A robot joint's output bearing is held in its housing by this ring, which presses on the outer race from behind through a shim. It stands in a recess of the gear's steel brim, 58 mm across and 0.8 deep; from the recess floor, the shim (57 to 60.8 mm across) begins at 3.3 mm, the housing's bore round both is 61.015 mm, and a 59 × 1 O-ring must be squeezed into the corner between that bore and the brim's face. A part 53.5 mm across turns inside it, the screws that close the brim can press with about 7 kN, and 1,000 rings a year are needed, whose bearings vary slightly in width. Three pins that stand 2.3 mm out of the housing's face centre the brim.

Length is what matters here. Every ring is turned from 7075-T6 tube and faced to the same 3.31 mm, but one that came out only 0.02 mm short would leave the bearing loose by 0.01 mm. So the shim is picked to suit each set of parts, not the bearing alone: the outer race's depth below the housing's face, plus the recess's depth, less the ring's length, plus 0.01 mm. As drawn, that is 2.7 + 0.8 − 3.31 + 0.01 = 0.2 mm. The ring thus stands about 0.01 mm proud, and closing the brim loads the bearing.

The lower end is a 57.97 mm pilot that fits the recess and keeps the ring's foot in place. It does not guide the brim as it is brought up: the housing's pins stand 2.3 mm out and the pilot only 0.8 mm, so the pins enter the brim 1.5 mm sooner and centre it. Above the pilot a cone widens to 60.97 mm over 1.3 mm of height and pushes the O-ring into its corner, which saves cutting a groove in either neighbour.

A 56 mm bore leaves 1.25 mm to the turning part. The foot is then the narrowest bearing face, about 0.7 mm wide after its chamfers. Even if all 7 kN went through it, the pressure would be 7,000 / (π × 56.9 × 0.7) = 56 MPa, which the alloy takes easily.

The part in CadQuery (millimetres):

```python
"""Bearing spacer. Clamps the output bearing's outer ring through the shim, and squeezes an O-ring into the corner between the housing's bore and the brim"""

import cadquery as cq

COVER_H = 11
SKIRT_H, RIM_H = 4.7, 4.6  # the rear plate's narrow and wide part
HOUSING_H = 14.8
BRIM_H = 2.5
Z_PLATE = COVER_H
Z_HOUSING = Z_PLATE + SKIRT_H + RIM_H
Z_BRIM = Z_HOUSING + HOUSING_H
Z_FRONT = Z_BRIM + BRIM_H
EDGE, LEAD = 0.2, 0.3  # a broken edge; the lead-in of a seat or spigot
FIT = 0.03
ROLLER = (50, 61, 5)
Z_ROLLER = 40.3
SHIM_T, SHIM_PROUD = 0.2, 0.01  # under the outer ring; picked by gauge, so that the spacer stands proud by no more than the rim screws close
BRIM_REGISTER_D, BRIM_REGISTER_H = 58, 0.8  # in the brim's front face
SPACER_BORE = 56

Z_SPACER = Z_FRONT - BRIM_REGISTER_H
SPACER_H = Z_ROLLER - SHIM_T - Z_SPACER + SHIM_PROUD
CRUSH_H = 1.3

pilot_r = (BRIM_REGISTER_D - FIT) / 2
rim_r = (ROLLER[1] - FIT) / 2
bore_r = SPACER_BORE / 2

spacer = (
    cq.Workplane("XZ")
    .polyline([
        (pilot_r - EDGE, 0), (pilot_r, EDGE),  # pilot
        (pilot_r, BRIM_REGISTER_H),  # gland
        (rim_r, BRIM_REGISTER_H + CRUSH_H),  # rim low
        (rim_r, SPACER_H - LEAD), (rim_r - LEAD, SPACER_H),  # rim top
        (bore_r + 0.5, SPACER_H), (bore_r, SPACER_H - 0.5),  # bore top
        (bore_r, 0.1), (bore_r + 0.1, 0),  # bore low
    ])
    .close()
    .revolve(360, (0, 0, 0), (0, 1, 0))
)

result = spacer
```
